Beside the driver of a parade cart, four controls stand in a row on a 30 x 30 steel post whose top is 233 above the deck. From the rear they are an emergency stop with a 40 mm head, a direction switch, a key switch and a show switch. All fit 22 mm panel holes, and each has a contact block beneath, 30 long, 40 wide and 44 deep. The seat's side is 80 from the post's centre line. Twenty consoles a year must take a hard slap on the stop.

A channel open below gives the controls a stiff top and lets the blocks be screwed on from underneath. It is folded from one 2 mm mild steel sheet: 80 wide, 275 long, with sides 40 deep. Inside, 76 mm leaves 18 on either side of a block, and outside, 40 mm remains to the seat.

The four 22.3 mm holes lie on the middle line, 30, 90, 190 and 245 from the rear end. The wide gap in the middle is for the post, centred at 140, which clears the blocks by 20 on both sides. The stop comes first, 60 from its neighbour, so a hand finds its big head easily. Laser cutting and two bends need no special tool, and mild steel welds to the post. Left as cut, the edges and the sides' four lower corners would be sharp, beside the driver's hand and knee. So the corners are rounded to 5 mm in the laser's outline, and the outline's edges are broken by 0.5 mm on both faces before painting. The heads and contact blocks cover the edges of the holes, which are only deburred.

The part in CadQuery (millimetres):

```python
"""Console. X runs forward from its rear end; the post's centre line lies at y = 30 and the deck at z = 610.

CONSOLE_X and the x of the switches count from the cart's rear axle.
"""

import cadquery as cq

SHEET_T = 2
CONSOLE_X, CONSOLE_Y, CONSOLE_TOP, CONSOLE_HALF = (2300, 2575), 30, 845, 39  # it holds the switches under the driver's left hand
CONSOLE_DROP = 40
BUTTON_HOLE = 22.3  # IEC 60947-5-1
CORNER_R, EDGE_BREAK = 5, 0.5  # beside the driver's hand and knee
CONSOLE_SWITCHES = [(x, CONSOLE_Y) for x in (2330, 2390, 2490, 2545)]

length = CONSOLE_X[1] - CONSOLE_X[0]


def block(half, height, radius):
    """A block over the console's length, with its upper long edges rounded."""
    return (
        cq.Workplane("XY", origin=(0, CONSOLE_Y, CONSOLE_TOP - CONSOLE_DROP))
        .box(length, 2 * half, height, centered=(False, True, False))
        .edges("|X and >Z")
        .fillet(radius)
    )


outside = block(CONSOLE_HALF + SHEET_T / 2, CONSOLE_DROP, 2 * SHEET_T)
inside = block(CONSOLE_HALF - SHEET_T / 2, CONSOLE_DROP - SHEET_T, SHEET_T)

part = outside.cut(inside).edges("|Y and <Z").fillet(CORNER_R)  # the sides' lower corners

# The outline is broken on both faces before the holes are cut, whose edges the switches cover.
# Only the edges across the sheet and the full-length bend lines stay as they are
part = (
    part.edges()
    .filter(lambda edge: SHEET_T + 0.001 < edge.Length() < length - 0.001)
    .chamfer(EDGE_BREAK)
)

result = (
    part.faces(">Z")
    .workplane(origin=(0, 0, CONSOLE_TOP))
    .pushPoints([(x - CONSOLE_X[0], y) for x, y in CONSOLE_SWITCHES])
    .hole(BUTTON_HOLE, 2 * SHEET_T)
)
```
